- Holds a rubber-like end buffer that catches a machine slide if it runs past its travel.
- Buffer: bought, 20 mm across and 10 mm thick, with an M6 stud 10 mm long on its back. Its free face is the stop plane, and its axis lies 21 mm above the seat, parallel to the travel.
- Seat: a flat face on an iron casting that can be tapped, at one place with a 6 mm packer between. It reaches 48 mm behind the stop plane.
- Room: 12 mm to one side of the buffer's axis, and 39 mm above the seat, where a sheet hood passes.
- Load: the feed screw pushes with 6.8 kN at the servo's rated torque and 13.6 kN at its peak, square to the stop plane.
- Way oil and some coolant reach it.
- 400 a year, four per machine.

The block has to hold a buffer 21 mm above its seat against 13.6 kN, with 12 mm free on one side. I make it an L, milled from 42CrMo4 flat bar that is quenched and tempered to a yield of at least 650 N/mm², and blackened against the coolant.

The upright is 20 mm wide and 32 mm high, so it backs the whole 20 mm buffer. It is 12 mm thick. The tapped M6 hole for the 10 mm stud is 14 mm deep, which leaves the tap 4 mm of run-out, and so ends 2 mm inside the foot.

The foot is 34 mm long and 25 mm thick, with one 13.5 mm hole for an M12 cap screw. The push tips the block about its heel, 11 mm behind the screw. That pulls the screw with 13.6 × 21 / 11 = 26 kN, about half the yield load of an 8.8 screw (84 mm² × 640 N/mm² = 54 kN). If friction gives way, the screw also takes the 13.6 kN in shear. Its 18 mm head clears the upright by 2 mm, and ends 25 + 12 = 37 mm above the seat, 2 mm under the hood.

The peak push sets the foot's thickness and its steel. Beside the screw hole only 20 − 13.5 = 6.5 mm of its width is left, and 13.6 kN × 21 mm = 286 N m bends it there. A 16 mm foot would reach 286,000 / (6.5 × 16² / 6) = 1030 N/mm², about three times the yield of C45. At 25 mm the stress is 286,000 / (6.5 × 25² / 6) = 420 N/mm², still too much for C45, but 42CrMo4 holds it with a factor of 1.5. The 25 mm also leave 1 mm of metal over the end of the M6 hole.

The screw is M12 × 45, or M12 × 50 over the packer, and reaches 20 or 19 mm into the iron. I ask the castings' designer for threads at least 22 mm deep.

CAD program (CadQuery, mm):

```python
"""Stop block."""

import cadquery as cq

END_BUFFER_L = 10
END_BUFFER_UP = 21
END_BUFFER_THREAD = 6
END_BUFFER_HOLE = 14  # the stud's 10, and run-out for the tap
STOP_BLOCK, STOP_POST, STOP_FOOT, STOP_SCREW_AT = (34, 20, 32), 12, 25, (-33, 0)  # the push bends the foot beside its screw hole

CLEARANCE = {4: 4.5, 5: 5.5, 6: 6.6, 8: 9, 10: 11, 12: 13.5, 16: 17.5, 20: 22}

(long, wide, high), face = STOP_BLOCK, -END_BUFFER_L

stop = (
    cq.Workplane("XZ")
    .polyline([
        (face - long, 0),
        (face, 0),
        (face, high),
        (face - STOP_POST, high),
        (face - STOP_POST, STOP_FOOT),
        (face - long, STOP_FOOT),
    ])
    .close()
    .extrude(wide / 2, both=True)
)

buffer_hole = (
    cq.Workplane("YZ", origin=(face, 0, END_BUFFER_UP))
    .circle(END_BUFFER_THREAD / 2)
    .extrude(-END_BUFFER_HOLE)
)
screw_hole = (
    cq.Workplane("XY")
    .center(*STOP_SCREW_AT)
    .circle(CLEARANCE[12] / 2)
    .extrude(STOP_FOOT)
)

result = stop.cut(buffer_hole).cut(screw_hole)
```
